Two flat steel brackets on a brake lie one above the other with a gap of 28 mm. We need the piece that joins them at the front and passes the brake's torque from the upper to the lower, 120 a year.

Two M8 screws go through all three parts. They are 138 mm apart, on a line 104 mm ahead of the brake's axis. Behind that line stands a round housing of 65 mm radius. The upper bracket's front edge runs 14 mm ahead of the screws, and its corners are rounded at 14 mm about them. Nothing should stick out past it, as hands pass here. The torque is up to 260 N m.

The bar is a spacer that must not let the brackets shift. Each screw is 125 mm from the brake's axis, so 260 N m puts 260/(2 × 0.125) = 1.04 kN on it, which the clamped faces carry by friction.

It is milled from S355 flat bar and blackened. The height is the 28 mm gap. The width is 28 as well, so the front face is flush with the upper bracket, and ends of 14 mm radius follow its corners. The whole length is 166 mm.

The rear face stays 25 mm clear of the round housing. Two 9 mm holes run straight through.

CAD program (build123d, mm):

```python
"""Brake bar. The origin is on its underside, midway between the screws; the brake's axis is upright at x = 104."""

from collections import namedtuple
from build123d import *

BAR = 28
BAR_BOLT = 69
Z = Vector(0, 0, 1)
Drilled = namedtuple("Drilled", "at along d depth blind thread pitch thread_depth sink ream", defaults=(False, 0, 0, 0, 0, False))


def half_section(*corners):
    """The sketch of a turned piece from its corners: (diameter, z) or (diameter, z, chamfer)."""
    points = [Vector(c[0] / 2, c[1]) for c in corners]
    rim = []
    for k, (corner, here) in enumerate(zip(corners, points)):
        beside = points[k - 1], points[(k + 1) % len(points)]
        rim += [here + (p - here).normalized() * corner[2] for p in beside] if corner[2:] else [here]
    with BuildSketch(Plane.XZ) as section:
        Polygon(*rim, align=None)
    return section.sketch


def drill(holes):
    """Takes the holes out of the piece that is being built."""
    for h in holes:
        mouth = h.thread or h.d
        corners = [(0, 0), (h.sink, 0), (mouth, (h.sink - mouth) / 2)] if h.sink else [(0, 0), (mouth, 0)]
        if h.thread:
            corners += [(h.thread, h.thread_depth)] + [(h.d, h.thread_depth)] * (h.depth > h.thread_depth)
        corners += [(h.d, h.depth)] * (h.depth > h.thread_depth) + [(0, h.depth + 0.3 * h.d * h.blind)]
        place = Plane(h.at, z_dir=h.along)
        revolve(place * half_section(*corners), Axis(h.at, h.along), mode=Mode.SUBTRACT)


BAR_HOLES = [Drilled((0, y, BAR), -Z, 9, BAR) for y in (-BAR_BOLT, BAR_BOLT)]

with BuildPart() as bar:
    with BuildSketch():
        SlotCenterToCenter(2 * BAR_BOLT, BAR, rotation=90)
    extrude(amount=BAR)
    drill(BAR_HOLES)

result = bar.part
```
